Two plastic plates, each 89 x 60 mm, are strapped above and below a forearm to carry electronics and a battery. Each needs something soft between it and the skin, for sessions of half an hour.

- Origin at the plate's centre, x along the arm.
- On the lower plate two hook patches hold the straps' inner ends. They are 12.5 mm wide, at x = ±27, from y = -30 to 10, and stand 0.5 mm proud.
- A strap 1.5 mm thick lies on each patch. It has to be peeled off and reset for each wearer, and must not press into the skin as a ridge.
- The upper plate has no patches. One part for both places is preferred.
- Ten a year, and it must stay put without clips or screws near the skin.

Skin contact without hardware points to self-adhesive foam, cut by laser from sheet. Ten pieces a year do not pay for a cutting die.

The thickness follows from the straps. A patch stands 0.5 mm proud and the strap adds 1.5 mm, so 2 mm foam lies level with them and leaves no ridge.

The pad is 84 x 44 mm with 6 mm corners, inside the plate's edges all round. Two notches, 14.5 mm wide, run in from one long edge to y = 11. They leave 1 mm round each patch, so the strap can be peeled and laid down again without lifting the foam.

The upper plate does not need the notches, but the same cut still covers about 2,700 mm² there. That keeps it to one part.

The part in build123d (millimetres):

```python
"""Arm pad."""

from build123d import *

PAD_T = 2  # foam against the skin
SLOT_W = 14.5
SLOT_X = 27
STRAP_W = 12.5
ANCHOR_L = 40
TRAY_W = 60
ARM_PAD_L, ARM_PAD_W = 84, 44  # both are cut alike, with notches for the straps' anchors
ANCHOR_Y = (ANCHOR_L - TRAY_W) / 2

with BuildPart() as pad:
    with BuildSketch():
        RectangleRounded(ARM_PAD_L, ARM_PAD_W, 6)
        with Locations(*[(x, ANCHOR_Y) for x in (-SLOT_X, SLOT_X)]):
            RectangleRounded(SLOT_W, ANCHOR_L + SLOT_W - STRAP_W, 1, mode=Mode.SUBTRACT)
    extrude(amount=PAD_T)

result = pad.part
```
